Last gear in a toy tank's drive: it turns the axle that pulls both tracks.

Axial positions are measured from the motor's centre plane, outward.

- Driven at 5:1 by a ten-tooth pinion: module 0.5, 20 degrees, profile shift +0.3, lying from 4.7 to 8.7 mm. The shafts are 15.0 mm apart.
- The pinion belongs to a disc of 19 mm diameter that lies inward of 4.7 mm.
- The pinion's own shaft is 2 mm thick and runs on past the gear. From 8.8 mm outward it carries a collar of 5.5 mm diameter.
- It sits on a plain 2 mm steel axle, which a pupil pushes through it by hand, from outside inward.
- The axle is 21.75 mm above the floor, and 7 mm must stay free under the gear.
- Torque: 7 mN m in normal running, 35 with the motor stalled. It must not slip on the axle before the tracks slip, at about 25.
- No lubrication. 50,000 a year.

Five to one on ten teeth means 50. The pinion is shifted by +0.3, so this gear takes −0.3 and the 15 mm centre distance stays standard. The tip diameter is 25.7 mm, which leaves 8.9 mm to the floor.

Acetal runs dry and moulds accurately. Teeth, hub and gripping bore lie in the same mould half, so they run true to each other. The toothed disc is 1.4 mm thick and lies from 6.2 to 7.6 mm, well inside the pinion's 4 mm length and 1.2 mm short of the collar. Stalled, a tooth carries 35 / 12.5 = 2.8 N, under 15 MPa at its root.

A 1.4 mm disc cannot grip a smooth rod. A 5 mm hub therefore reaches 3.2 mm inward, where the 19 mm disc leaves 5.5 mm of radius. In the hub, 1.6 mm of bore at 1.92 mm does the gripping. The rest is a 2.05 mm guide, so the axle starts straight. Holding torque after relaxation is to be tested.

The model, in FreeCAD:

```python
"""Drive gear. The toothed disc stands on z = 0, the hub hangs below it.

z = 0 lies 6.2 mm from the motor's centre plane, and +z points outward.
"""

import math

import FreeCAD as App
import Part
from FreeCAD import Vector

PRESS_BORE = 1.95  # only the default of press_bore(); this gear takes DRIVE_BORE
DRIVE_BORE = 1.92  # tighter, so that the tracks slip before the hub does
GUIDE_BORE, GUIDE_RAMP = 2.05, 0.2  # leads the rod straight to a short land of the press bore, so that a hand can push it home
LEAD_IN = 0.3
DRAFT = 1
ROOT_R = 0.5
MODULE, PRESSURE_ANGLE, SHIFT, BACKLASH = 0.5, 20, 0.3, 0.1
GEAR_TEETH = 50
DEDENDUM = 1.25
GEAR_T = 1.4
GEAR_HUB_D, GEAR_BOSS_H = 5, 0.2
GEAR_HUB_L, GEAR_GRIP = 3.2, 1.6  # goes on with 100 N
SIDES = (-1, 1)


def polar(radius, degrees):
    return Vector(radius * math.cos(math.radians(degrees)), radius * math.sin(math.radians(degrees)), 0)


def press_bore(depth, grip, lead_out=0, diameter=PRESS_BORE):
    """The room of a bore that a rod enters at z = 0: lead-in, guide, and at the far end the land that grips."""
    guide, land, end = GUIDE_BORE / 2, diameter / 2, depth - lead_out
    points = [(0, 0), (guide + LEAD_IN, 0), (guide, LEAD_IN), (guide, end - grip - GUIDE_RAMP), (land, end - grip), (land, end), (land + lead_out, depth), (0, depth)]
    corners = [Vector(x, 0, z) for x, z in dict.fromkeys(points)]
    profile = Part.Face(Part.makePolygon(corners + corners[:1]))
    return profile.revolve(Vector(0, 0, 0), Vector(0, 0, 1), 360)


def gear_outline(teeth, shift, dedendum=DEDENDUM):
    """A spur gear with one tooth on +x, involute flanks and round roots."""
    alpha = math.radians(PRESSURE_ANGLE)
    pitch_r = MODULE * teeth / 2
    base_r, tip_r, root_r = pitch_r * math.cos(alpha), pitch_r + MODULE * (1 + shift), pitch_r - MODULE * (dedendum - shift)
    foot_r = root_r + MODULE / 4  # outside the base circle on this gear, so the involute reaches the root
    thickness = MODULE * (math.pi / 2 + 2 * shift * math.tan(alpha)) - BACKLASH / 2

    def half(r):
        a = math.acos(min(1, base_r / r))
        return math.degrees(thickness / 2 / pitch_r + math.tan(alpha) - alpha - math.tan(a) + a)

    step = 360 / teeth
    radii = [foot_r + (tip_r - foot_r) * k / 4 for k in range(5)]
    edges = []
    for mid in (k * step for k in range(teeth)):
        flanks = []
        for side in SIDES:
            flank = Part.BSplineCurve()
            flank.interpolate([polar(r, mid + side * half(r)) for r in radii])
            flanks.append(flank.toShape())
        tip = Part.Arc(polar(tip_r, mid - half(tip_r)), polar(tip_r, mid), polar(tip_r, mid + half(tip_r)))
        root = Part.Arc(polar(foot_r, mid + half(foot_r)), polar(root_r, mid + step / 2), polar(foot_r, mid + step - half(foot_r)))
        edges += [flanks[0], tip.toShape(), flanks[1], root.toShape()]
    return Part.Face(Part.Wire(edges))


gear = gear_outline(GEAR_TEETH, -SHIFT).extrude(Vector(0, 0, GEAR_T))

hub_r = GEAR_HUB_D / 2
hub_end_r = hub_r - GEAR_HUB_L * math.tan(math.radians(DRAFT))
hub = Part.makeCone(hub_end_r, hub_r, GEAR_HUB_L, Vector(0, 0, -GEAR_HUB_L))
gear = gear.fuse(hub).removeSplitter()

hub_root = [
    e for e in gear.Edges
    if isinstance(e.Curve, Part.Circle) and abs(e.Curve.Radius - hub_r) < 1e-4 and abs(e.CenterOfMass.z) < 1e-4
]
gear = gear.makeFillet(ROOT_R, hub_root)

boss = Part.makeCylinder(hub_r, GEAR_BOSS_H, Vector(0, 0, GEAR_T))
gear = gear.fuse(boss).removeSplitter()

bore = press_bore(GEAR_BOSS_H + GEAR_T + GEAR_HUB_L, GEAR_GRIP, LEAD_IN, diameter=DRIVE_BORE)
bore.Placement = App.Placement(Vector(0, 0, GEAR_T + GEAR_BOSS_H), App.Rotation(Vector(1, 0, 0), 180))

result = gear.cut(bore)
Part.show(result)
```
